In a pneumatic gripper, a short strut pushes each jaw's heel outward as a cross bar descends. Two are fitted, so 1,000 are needed a year.

- It joins two parallel pins 24.13 mm apart. Both are hardened, ground dowels of 7.925 mm, held fast in forks 13 mm wide.
- The nearest fork root is 8.5 mm from its pin's centre.
- Thrust: 4.05 kN at the rated grip, up to 8.1 kN at peak air pressure, in compression. Opening the jaws pulls on it instead.
- It swings through 86° on the bar's pin with each stroke, 800,000 grips a year.
- Play in the joints comes straight off the jaw's closing angle; aim for 0.06 mm or less at each pin.
- Metal dust and oil mist reach it. The joints can be greased at assembly and oiled once a year.

The pins are hard and fixed, so the link itself can be the bearing. I make it of phosphor bronze and ream the eyes to 7.963 mm, for 0.038 mm of play. A separate bush would only add another fit and thin the wall.

At 12.6 mm wide it leaves 0.4 mm in the forks. After the 0.3 mm chamfers, 12.0 mm of each eye bears: 4,050 N / (7.925 × 12.0) = 43 MPa. The peak is 86 MPa, which I accept only for occasional pressure peaks.

The ends have a radius of 6.985 mm. That clears the nearest fork root by 1.5 mm and keeps 3 mm of bronze round each eye.

The outline is a plain slot shape, milled from flat bar. Both eyes are reamed in the same set-up, because their spacing decides where the jaw stops.

The part in CadQuery (millimetres):

```python
"""Toggle link."""

import cadquery as cq

INCH = 25.4
EDGE = 0.3  # broken edges, and the lead-in of small holes
LINK_R, LINK_W = 0.275 * INCH, 12.6
LINK_L = 0.95 * INCH
LINK_EYE_D = 0.3135 * INCH  # the oversize 5/16 in reamer

link = (
    cq.Workplane("XY")
    .slot2D(LINK_L + 2 * LINK_R, 2 * LINK_R)
    .extrude(LINK_W / 2, both=True)
    .faces(">Z")
    .workplane(origin=(0, 0, 0))
    .pushPoints([(end * LINK_L / 2, 0) for end in (1, -1)])
    .hole(LINK_EYE_D)
    .faces("<Z or >Z")
    .edges()
    .chamfer(EDGE)
)

result = link
```
